The emergency stop at a robot's tail must latch under a flat palm, but the plate that carries it lies deep behind the skin. Bridge that distance. Datum: the plate's outer face, on the button's axis.

- Plate: 2 mm thick, with a 30 mm hole on the axis and three 3.4 mm holes at 120° on a 37 mm circle, for M3 x 8 screws from behind.
- Surrounding recess in the skin: 46 mm high, centred on the axis. The outermost cover surface is at 27 mm.
- Button: for a 16 mm panel hole. Its head stands 27 mm above its seat and moves in by 4 mm. Pressed, it must still stand at least 7 mm outside the cover.
- Behind the seat: a nut 19 mm across flats and a 20 x 20 mm contact block, fitted from the plate's rear.
- Yellow ground round the button, to ISO 13850.
- Palm blows; 400 a year.

The head's travel sets the height. Pressed, its top lies 23 mm above the seat, and the cover is at 27 mm; a seat at 12 mm leaves it 8 mm outside.

Everything is round about one axis, so I turn the part from 6061 bar. It is a cup standing on its rim. The roof is 2 mm thick, like a panel, with a 16.2 mm hole for the button. The 30 mm bore matches the plate's hole and lets the contact block, 28.3 mm over its corners, and the nut in from behind.

The outside is 44 mm, which shows a yellow ring round the button's head and keeps 1 mm to the recess above and below.

That leaves a 7 mm wall for three M3 threads, tapped from the foot. They are blind, 7.5 mm deep, so the face stays whole; the screws use 6 mm of them. Yellow powder coat gives the required ground.

The part in CadQuery (millimetres):

```python
"""Stop pedestal. Holds the stop button so far out that its head, even latched, stands outside the cover, on the yellow ground of ISO 13850."""

import math
import cadquery as cq

THIN_T = 2
PEDESTAL_R, PEDESTAL_H, PEDESTAL_BORE_R, PEDESTAL_SCREW_R = 22, 12, 15, 18.5  # the stop button latches 8 clear of the cover


def polar(radius, degrees):
    return radius * math.cos(math.radians(degrees)), radius * math.sin(math.radians(degrees))


def turned(profile):
    """A solid of revolution about z from corners (r, z)."""
    return cq.Workplane("XZ").polyline(profile).close().revolve(360, (0, 0, 0), (0, 1, 0))


JIG_THREAD, JIG_DRILLED = 7.5, 9  # blind holes in the foot: depth of the thread, and of the drilling without its point


def blind_thread(d, core, thread, drilled, tip=0.18):
    """A tapped blind hole down from z = 0, with its drill point: 0.18 of the core for the mill's drills, 0.3 for the jig's."""
    return turned([(0, 0), (d / 2, 0), (d / 2, -thread), (core / 2, -thread), (core / 2, -drilled), (0, -drilled - tip * core)])


PEDESTAL_SCREWS = [polar(PEDESTAL_SCREW_R, a) for a in (90, 210, 330)]


def stop_pedestal_blank():
    top, roof = PEDESTAL_H, PEDESTAL_H - THIN_T
    return turned([(PEDESTAL_BORE_R, 0), (PEDESTAL_R, 0), (PEDESTAL_R, top - 0.5), (PEDESTAL_R - 0.5, top), (8.1, top), (8.1, roof),
                   (PEDESTAL_BORE_R, roof)])


pedestal = stop_pedestal_blank()
screw_hole = blind_thread(3, 2.5, JIG_THREAD, JIG_DRILLED, 0.3).rotate((0, 0, 0), (1, 0, 0), 180)
for x, y in PEDESTAL_SCREWS:
    pedestal = pedestal.cut(screw_hole.translate((x, y, 0)))

result = pedestal
```
